The frog is the sloping block that carries a hand plane's blade. Datum: bed line at the sole; X rearward, Z up, S up the bed. All mm.

- Bed at 48°, blade 50 wide. Clamp: 300 N each at S 9 and S 106. Cutting load 200 N.
- Body seats: Z 3 to X 28; Z 22 from X 29.5 to 51.5. M6 threads at X 36.5, Y ±13.5. Rib 7.95 wide, up to Z 9. Cheeks 54 apart.
- Slides 1.5 forward, then stops.
- M6 clamp screw at S 58.
- Blade's screw head, Ø15 x 2.6, at S 75: stop it 2.4 down, 1.6 up.
- Yoke 6 wide, 3 mm pin: S 92.5, 7 under the bed.
- Side lever, 2.8 high, under the blade: 4 mm rivet at S 111.5; Ø10.6 disc at S 102 swings 2.7 each way.
- M6 left-hand stud: X 60.3, Z 43.2, rising 15° rearward. A wheel with a Ø14 collar turns on it.
- M4 screw: X 56.5, Z 32.5, horizontal.
- 20,000 a year.

Nearly every face here locates something, so I want one stiff piece with the faces cut from it. Grey iron, sand cast and then milled, gives that cheaply at 20,000 a year.

The bed is 49 mm wide, clear of the cheeks. It starts at S 5, so iron lies under the clamp's lower pressure point on both sides of the groove. Its plate is 3.3 mm thick at the edges and thickens toward a 16 mm wide rib, which also holds the yoke pin and stud.

Both feet and the 8 mm groove are milled together, which keeps the bed square to the rib. The screw slots are 7.5 mm long, so an M6 screw stops the frog after 1.5 mm. Pockets sink the screw heads below the bed.

A recess 18.3 mm long stops the blade's screw head at both ends. The head and its travel alone would ask for 15 + 2.4 + 1.6 = 19 mm, up to S 84.1, but the yoke's 6.4 mm window cuts away the middle of the upper end. In a 19 mm recess the head of a centred blade runs on to the window's edges and stops 2.3 mm up, 0.7 too far. So the recess ends at S 83.4, which stops a straight blade 1.6 up. It doesn't give a swung blade the full 1.6: at the side lever's full swing the head lies 2.7 x 66 / 93 = 1.9 mm aside and meets the window's edge 1.0 up, so the blade must be straightened before it can be drawn up all the way. The side lever lies in a channel 3.2 mm deep. It is 16 mm wide, which stops the disc after 2.7 mm each way.

The part in CadQuery (millimetres):

```python
"""Frog.

Drawn with x up the bed (S), z out of it and the origin on the bed line at the sole.
Places in the sole's axes, such as FROG_SCREW_X, STUD_X and TAB_X, count x from the plane's toe, 82 ahead of X 0.
"""

from math import cos, radians, sin, tan
import cadquery as cq

DRAFT = 1.5
POCKET_DRAFT = 2
M4 = 4
M6 = 6
M6_CLEAR = 6.6
RIVET_D = 4
PLAY = 0.1
PIN_D = 3
WIDTH = 62
SEAT_STOCK = 1.5
BED_STOCK = 2
LOW_SEAT, HIGH_SEAT = 3, 22  # heights of the frog's seats
GUIDE_W = 8
GUIDE_H = 9
FROG_SCREW_X, FROG_SCREW_Y = 118.5, 13.5
FROG_SCREWS = [(FROG_SCREW_X, -FROG_SCREW_Y), (FROG_SCREW_X, FROG_SCREW_Y)]
BED_X, BED_ANGLE = 82, 48
FROG_W, FROG_TOP = 49, 120
FROG_TOE, FOOT_END = 5, 100  # the bed runs on past the clamp's lower pressure point, almost to the blade's bevel
FROG_HALF = [(FROG_TOE, FROG_W / 2, 2), (91, FROG_W / 2), (FROG_TOP, 12, 4)]
FROG_PLATE, FROG_BACK_X, FROG_COVE, FROG_CROWN = 3.3, 133, 48, 1.9
RIB_W, RIB_DEPTH, RIVET_PAD = 16, 11.7, 8.7
TAB_X, TAB_SCREW_Z, TAB_PAD_TOP = 138.5, 32.5, 37.5
STUD_X, STUD_Z, STUD_RISE = 142.3, 43.2, 15
STEP_X, GROOVE_Z, POCKET_Z, POCKET_W, SPOT_W = 109, GUIDE_H + 1.5, 27.5, 13.5, 13
FROG_TRAVEL = 1.5  # forward, closing the mouth from 2 to 0.5
WINDOW_X, WINDOW_W = (80, 104), 6.4  # for the yoke
CHANNEL_X, CHANNEL_W, CHANNEL_R, CHANNEL_DEPTH = 94, 16, 6, 3.2  # for the lateral lever
RECESS_W, RECESS_DEPTH = 20, 3  # for the blade's screw head
RECESS_CUTBACK = 0.7  # the window takes the middle of the recess's upper end, so the head stops on the window's edges
CAP_HOLE, STUD_HOLE, TAB_HOLE = 12, 10.5, 7.6  # depths
RETRACT = 1.6
ADVANCE = 2.4
BREAKER_SCREW_X = 75
BREAKER_HEAD_D = 15
CAP_SCREW_X = 58
HUB_D = 14
YOKE_X = 92.5
YOKE_DEPTH = 7
LATERAL_X = 111.5
BED = cq.Location((BED_X, 0, 0), (0, -BED_ANGLE, 0))
LEVEL = BED.inverse  # the sole's axes, seen from the bed
STUD = cq.Location((STUD_X, 0, STUD_Z), (0, 90 - STUD_RISE, 0))
TAB = cq.Location((TAB_X, 0, TAB_SCREW_Z), (0, 90, 0))
FROG_HOLES = [(cq.Location((CAP_SCREW_X, 0, 0)), M6, CAP_HOLE), (LEVEL * STUD, M6, STUD_HOLE), (LEVEL * TAB, M4, TAB_HOLE)]


def mirrored(half):
    """The whole outline of a piece that is symmetric about its x axis."""
    return [(c[0], -c[1], *c[2:]) for c in half] + half[::-1]


def path(plane, corners):
    """A polyline through corners (x, y) or, rounded, (x, y, radius)."""
    points = [cq.Vector(c[0], c[1], 0) for c in corners]
    line = plane
    for i, corner in enumerate(corners):
        point = start = end = points[i]
        if len(corner) > 2:
            radius = corner[2]
            back = (points[i - 1] - point).normalized()
            ahead = (points[(i + 1) % len(points)] - point).normalized()
            half = back.getAngle(ahead) / 2
            start = point + back * (radius / tan(half))
            end = point + ahead * (radius / tan(half))
            middle = point + (back + ahead).normalized() * (radius / sin(half) - radius)
        line = line.lineTo(start.x, start.y) if i else line.moveTo(start.x, start.y)
        if len(corner) > 2:
            line = line.threePointArc(middle, end)
    return line


def outline(plane, corners):
    return path(plane, corners).close()


def placed(piece, place):
    return cq.Workplane(obj=piece.val().moved(place))


def on_bed(x, z):
    """A point of the side view, in the bed's axes."""
    point = (LEVEL * cq.Location((x, 0, z))).toTuple()[0]
    return point[0], point[2]


def frog_casting():
    """The frog as the pattern leaves it; its screw pockets are cored."""
    boss_low, boss_high = (on_bed(STUD_X + (STUD_Z - z) * tan(radians(STUD_RISE)), z) for z in (TAB_PAD_TOP + 0.7, 48))
    pad_x = TAB_X + SEAT_STOCK
    knee = (FROG_BACK_X - BED_X - FROG_PLATE * sin(radians(BED_ANGLE))) / cos(radians(BED_ANGLE))
    back = [(FROG_TOP + 1, -FROG_PLATE), (knee, -FROG_PLATE, FROG_COVE), on_bed(FROG_BACK_X, 0)]
    # middle section: tab pad, stud boss, yoke ears and rivet pad
    section = outline(
        cq.Workplane("XZ"),
        [(0, BED_STOCK), on_bed(BED_X, 0), on_bed(pad_x, 0), on_bed(pad_x, TAB_PAD_TOP + 0.5), (*boss_low, 1),
         (boss_high[0], -RIB_DEPTH, 2), (104, -RIB_DEPTH, 5), (107, -RIVET_PAD, 1.5),
         (FROG_TOP - 0.3, -RIVET_PAD, 2.5), (FROG_TOP + 0.5, BED_STOCK)],
    ).extrude(WIDTH, both=True)
    plan = outline(cq.Workplane("XY", origin=(0, 0, BED_STOCK)), mirrored(FROG_HALF)).extrude(-36, taper=DRAFT)
    # hollow flanks leave a rib on a crowned back
    flank = outline(
        cq.Workplane("YZ", origin=(back[0][0], 0, -FROG_PLATE)),
        [(FROG_W / 2 + 1, 0), (RIB_W / 2 + 0.1, -FROG_CROWN, 2), (RIB_W / 2 - 0.5, -16), (FROG_W / 2 + 1, -16)],
    ).sweep(path(cq.Workplane("XZ"), back).wire())
    # room for the wheel's collar
    collar = outline(
        cq.Workplane("XZ"),
        [(0, 0.3), (HUB_D / 2 + 1, 0.3, 1.5), (HUB_D / 2 + 1, 10), (0, 10)],
    ).revolve(360, (0, 0), (0, 1))
    # stepped underside
    underside = outline(
        cq.Workplane("XZ"),
        [(70, -30), (170, -30), (170, HIGH_SEAT - SEAT_STOCK), (STEP_X + 0.5, HIGH_SEAT - SEAT_STOCK, 3),
         (FOOT_END, LOW_SEAT - SEAT_STOCK), (70, LOW_SEAT - SEAT_STOCK)],
    ).extrude(WIDTH, both=True)
    return (
        section.intersect(plan)
        .cut(flank)
        .cut(flank.mirror("XZ"))
        .cut(placed(collar, LEVEL * STUD))
        .cut(placed(underside, LEVEL))
    )


def frog_pockets():
    """Sink the heads of the frog screws below the bed."""
    pocket = (
        cq.Workplane("XY")
        .center((FROG_TRAVEL - 25) / 2, 0)
        .slot2D(25 + FROG_TRAVEL + POCKET_W, POCKET_W)
        .extrude(30, taper=-POCKET_DRAFT)
        .faces("<Z")
        .edges()
        .fillet(1)
    )
    return [placed(pocket, LEVEL * cq.Location((x, y, POCKET_Z + SEAT_STOCK))) for x, y in FROG_SCREWS]


frog = frog_casting()
for pocket in frog_pockets():
    frog = frog.cut(pocket)

# milled bed
frog = frog.cut(cq.Workplane("XY").box(300, 100, 20, centered=(True, True, False)))

# milled feet and tab pad
seats = (
    cq.Workplane("XZ")
    .polyline([(70, 0), (150, 0), (150, TAB_PAD_TOP), (TAB_X, TAB_PAD_TOP), (TAB_X, HIGH_SEAT), (STEP_X, HIGH_SEAT),
               (STEP_X, LOW_SEAT), (70, LOW_SEAT)])
    .close()
    .extrude(WIDTH, both=True)
)
frog = frog.cut(placed(seats, LEVEL))

# groove for the guide rib
groove = cq.Workplane("XY", origin=(BED_X, 0, 0)).box(STEP_X - BED_X, GUIDE_W, GROOVE_Z, centered=(False, True, False))
frog = frog.cut(placed(groove, LEVEL))

# slots that stop the frog, washer seats
for z, length, width in ((HIGH_SEAT, M6, M6_CLEAR), (POCKET_Z, SPOT_W, SPOT_W)):
    slot = cq.Workplane("XY").slot2D(length + FROG_TRAVEL, width).extrude(10)
    for x, y in FROG_SCREWS:
        frog = frog.cut(placed(slot, LEVEL * cq.Location((x + FROG_TRAVEL / 2, y, z))))

# recess, whose ends stop the blade
recess = (
    cq.Workplane("XY", origin=(BREAKER_SCREW_X + (RETRACT - RECESS_CUTBACK - ADVANCE) / 2, 0, -RECESS_DEPTH))
    .box(BREAKER_HEAD_D + RETRACT - RECESS_CUTBACK + ADVANCE, RECESS_W, RECESS_DEPTH, centered=(True, True, False))
    .edges("|Z")
    .fillet(BREAKER_HEAD_D / 2)
)
channel = outline(
    cq.Workplane("XY"),
    mirrored([(CHANNEL_X, CHANNEL_W / 2, CHANNEL_R), (FROG_TOP + 1, CHANNEL_W / 2)]),
).extrude(-CHANNEL_DEPTH)
window = (
    cq.Workplane("XY")
    .center(sum(WINDOW_X) / 2, 0)
    .slot2D(WINDOW_X[1] - WINDOW_X[0], WINDOW_W)
    .extrude(-RIB_DEPTH - 1)
)
rivet_hole = cq.Workplane("XY").center(LATERAL_X, 0).circle((RIVET_D + PLAY) / 2).extrude(-WIDTH)
yoke_pin_hole = cq.Workplane("XZ").center(YOKE_X, -YOKE_DEPTH).circle(PIN_D / 2).extrude(WIDTH, both=True)
frog = frog.cut(recess).cut(channel).cut(window).cut(rivet_hole).cut(yoke_pin_hole)

for place, d, depth in FROG_HOLES:
    frog = frog.cut(placed(cq.Workplane("XY").circle(d / 2).extrude(-depth), place))

result = frog
```
